This plate carries the gear motor of a sausage stuffer and sets the distance between two gears. Take the driven shaft's axis as datum, with x towards the back of the machine.

The plate bolts to a flat aluminium face with four M8 screws, at x = -15.25 and 36.75, 35 mm above and below the axis. A bush flange, 59.95 mm across and 6 mm thick, stands out of that face on the datum. The gears are module 1.5 with 80 and 25 teeth.

The gear motor lies on the same side as the aluminium block. Its frame is 90 mm square, centred 18 mm behind its output shaft. It has a pilot 39.95 mm across and 5 mm long round the shaft, and four M8 through bolts on a 104 mm circle about the frame's centre, at the corners. Stall torque is 45 Nm.

Room runs from x = -70 to 147, 65 mm down and 58 mm up, where a limit switch juts out over the aluminium block's face. The head is damp inside. We build 2,000 a year.

The gears need 1.5 x (80 + 25) / 2 = 78.75 mm between their axes. Two bores in one plate give that: 60 mm on the bush flange and 40 mm on the motor's pilot. The laser cuts both undersize, and they are then bored in one set-up, so the distance doesn't depend on bolt clearance. All eight bolt holes are 9 mm, and locate nothing.

The plate is 6 mm thick. It ends level with the bush flange and takes in the whole 5 mm pilot. I use S355 steel, which is stiff and cheap at this thickness, and zinc plate it against the damp.

The outline is a plain rectangle, 180 x 96 mm with 5 mm corners. It covers the motor's frame with 1 mm to spare behind and 3 mm above and below, and goes 22 mm past the front bolts.

The model, in OpenSCAD:

```openscad
// Motor plate.

$fn = 96;

CLEAR = [[3, 3.4], [4, 4.5], [8, 9], [10, 10.5], [12, 12.5], [16, 16.2]];  // clearance holes
RACK_FLAT = 11;
RACK_MODULE = 2.5;
PINION_TEETH = 14;
PINION_SHIFT = 0.3;
GEAR_MODULE = 1.5;
WHEEL_TEETH = 80;
DRIVER_TEETH = 25;
SUPPORT_BOLT_Y = [-42, 10];
PLATE_BOLT_RISE = 35;
BUSH_FLANGE_D = 60;
MOTOR_SIDE = 90;
MOTOR_OFFSET = 18;
MOTOR_PCD = 104;
PILOT_D = 40;
PLATE_L = 180;
PLATE_H = 96;
PLATE_T = 6;
CORNER_R = 5;
PINION_R = RACK_MODULE * PINION_TEETH / 2;
SHAFT_Y = -(RACK_FLAT - RACK_MODULE + PINION_R + PINION_SHIFT * RACK_MODULE);
CENTRES = GEAR_MODULE * (WHEEL_TEETH + DRIVER_TEETH) / 2;
SIDES = [-1, 1];
PLATE_BOLTS = [for (y = SUPPORT_BOLT_Y, j = SIDES) [y - SHAFT_Y, j * PLATE_BOLT_RISE]];
MOTOR_BOLTS = [
    for (i = SIDES, j = SIDES)
        [CENTRES + MOTOR_OFFSET + i * MOTOR_PCD / sqrt(8), j * MOTOR_PCD / sqrt(8)]
];

module outline() {
    translate([CENTRES + MOTOR_OFFSET + MOTOR_SIDE / 2 + 1 - PLATE_L / 2, 0])
        offset(r = CORNER_R)
            square([PLATE_L - 2 * CORNER_R, PLATE_H - 2 * CORNER_R], center = true);
}

linear_extrude(height = PLATE_T)
    difference() {
        outline();
        // bored seats for bush flange and motor pilot set the gears' distance
        circle(d = BUSH_FLANGE_D);
        translate([CENTRES, 0])
            circle(d = PILOT_D);
        for (p = concat(PLATE_BOLTS, MOTOR_BOLTS))
            translate(p)
                circle(d = lookup(8, CLEAR));
    }
```
